Inside a machine's control cabinet, drives and rail-mounted devices need a common back plate that is wired on the bench and then screwed in.

Datum: the plate's centre, seen from the front.
- Four M6 threaded studs in the cabinet stand at ±175 mm across and ±250 mm up. They are welded, so allow for error. They hold the plate 20 mm off the cabinet's wall.
- Inside, the cabinet is 416 mm wide and 560 mm high, and its front is fully open. Once fitted, the fan and the main switch reach 28 and 60 mm in from the side walls, the buttons 38 mm down from the roof, and the feet's studs 25 mm up from the floor.
- Two device rails fix with M4 screws at ±182 mm, 30 and 190 mm below centre.
- Three drives fix with M4 screws at -115, -5 and +105 mm across, each at 67 and 223 mm up.
- The equipment weighs about 10 kg.
- All screws go in from the front.
- The plate must conduct, for earthing.
- 20 a year.

Everything is screwed on from the front, so the plate has to hold the threads itself. At 4 mm thick it gives an M4 screw one full diameter, and no nuts are needed behind. Screw tips that come through have 20 mm of free space there.

The material is galvanised sheet, DX51D. Its bare zinc conducts where a device or earth terminal touches it, and needs no paint. The plate is laser cut in one pass, which places all 14 holes together, and the ten M4 holes are then tapped.

At 390 x 530 mm it leaves 13 mm at each side and 15 mm at top and bottom, so it can be tilted in fully wired. It must go in before the fan, main switch, buttons and feet, which all reach in further than these gaps. The four fixing holes are 7.5 mm for M6 screws, which takes up the error of the welded studs. Its corners are rounded by 5 mm to spare hands and cables.

The model, in FreeCAD:

```python
"""Mounting panel."""

import FreeCAD as App
import Part
from FreeCAD import Vector

SIDES = (1, -1)


def grid(x, y, about=(0, 0)):
    """The points at plus and minus x and y."""
    return sorted({(about[0] + i * x, about[1] + j * y) for i in SIDES for j in SIDES})


PANEL = (390, 530, 4)
PANEL_SCREWS = grid(175, 250)
DIN_ROWS = (-30, -190)
DIN_SCREW = 182
INVERTER_Z = 145
INVERTER_X = (-115, -5, 105)
INVERTER_SCREWS = grid(0, 78)


def circles(points, d, t):
    return [Part.makeCylinder(d / 2, t + 2, Vector(x, y, -1)) for x, y in points]


def plate(size, *drilled, r=0):
    """A flat plate about its middle, with holes given as (points, diameter)."""
    w, h, t = size
    part = Part.makeBox(w, h, t, Vector(-w / 2, -h / 2, 0))
    if r:
        corners = [e for e in part.Edges if e.BoundBox.ZLength > t / 2]
        part = part.makeFillet(r, corners)
    for points, d in drilled:
        part = part.cut(circles(points, d, t))
    return part


rails = [p for z in DIN_ROWS for p in grid(DIN_SCREW, 0, (0, z))]
inverters = [(x, INVERTER_Z + z) for x in INVERTER_X for _, z in INVERTER_SCREWS]

result = plate(PANEL, (PANEL_SCREWS, 7.5), (rails + inverters, 4), r=5)
Part.show(result)
```
